We need the retainer that keeps a pinion on its motor shaft. The motor hangs shaft down in a robot's grease-filled waist housing.

The shaft is 35 mm across, with a central M12 thread in its end, about 29 mm deep. The keyed pinion, about 2 kg, sits against a shoulder on the shaft. Its lower end has a recess 46 mm across and 22 mm deep, and the shaft stops 1 mm short of the recess floor. The keyway in the pinion's bore is open to the recess and reaches 20.8 mm from the axis. An M12 socket screw does the clamping; its head is 18 mm across and 12 mm high. The housing floor is 11 mm below the pinion's end.

The teeth are straight, so there's no axial thrust, but the drive reverses all day and the pinion mustn't creep. Volume is 200 a year.

This is a plain disc turned from 45 mm C45 bar. It runs in grease, so it needs no coating.

At 44 mm across it drops into the 46 mm recess with 1 mm all round. It bears on the pinion outside the 35 mm shaft, and since its edge lies at 22 mm radius it also covers the keyway, so the key can't work out.

Because the shaft ends 1 mm above the recess floor, inside the bore, the screw pulls the disc onto the pinion and not onto the shaft. That clamps the pinion against its shoulder.

The thickness is 10 mm. With the 12 mm screw head it fills the 22 mm recess exactly, so nothing stands out towards the housing floor. The bore is 13.5 mm for the M12 screw, and both outer edges have a 0.5 mm chamfer.

CAD program (build123d, mm):

```python
"""Pinion washer."""

import math
from dataclasses import dataclass
from build123d import *

@dataclass(frozen=True)
class Motor:
    frame: int
    pilot: float
    circle: int
    screw: int
    flange_t: int
    shaft: tuple       # diameter, length
    key: tuple         # width, height, length, depth in the shaft
    ends: tuple        # of stator, brake and encoder housing, from the flange face
    cap: int           # across the encoder housing
    plugs: tuple       # threads for power and for the encoder, which differ so that they can't be swapped
    plug_at: tuple     # half their spacing, height


MAIN = Motor(180, 114.3, 200, 12, 18, (35, 79), (10, 8, 63, 5), (200, 262, 327), 174, (32, 17), (42, 295))
CLEAR = {3: 3.4, 4: 4.5, 5: 5.5, 6: 6.6, 8: 9, 10: 11, 12: 13.5, 16: 17.5, 20: 22}


def contour(*points):
    """A closed outline. A third number breaks that corner: a chamfer if positive, a radius if negative."""
    corners, edges = [], []
    for k, point in enumerate(points):
        here, size = Vector(*point[:2]), point[2] if len(point) > 2 else 0
        back, on = ((Vector(*points[(k + step) % len(points)][:2]) - here).normalized() for step in (-1, 1))
        half = math.radians(back.get_angle(on)) / 2
        leg = size if size >= 0 else -size / math.tan(half)
        corners.append((here + back * leg, here + on * leg, here + (back + on).normalized() * -size * (1 / math.sin(half) - 1), size))
    for (start, end, middle, size), following in zip(corners, corners[1:] + corners[:1]):
        if size:
            edges.append(Edge.make_line(start, end) if size > 0 else Edge.make_three_point_arc(start, middle, end))
        edges.append(Edge.make_line(end, following[0]))
    return Wire(edges)


def half_section(*points):
    """The half section of a turned shape about z, from points of radius and height."""
    return Plane.XZ * Face(contour(*points))


WASHER_T = 10
PINION_WASHER_D = 44
d = PINION_WASHER_D
screw = MAIN.screw

with BuildPart() as p:
    revolve(half_section((CLEAR[screw] / 2, 0), (d / 2, 0, 0.5), (d / 2, WASHER_T, 0.5), (CLEAR[screw] / 2, WASHER_T)), Axis.Z)

result = p.part
```
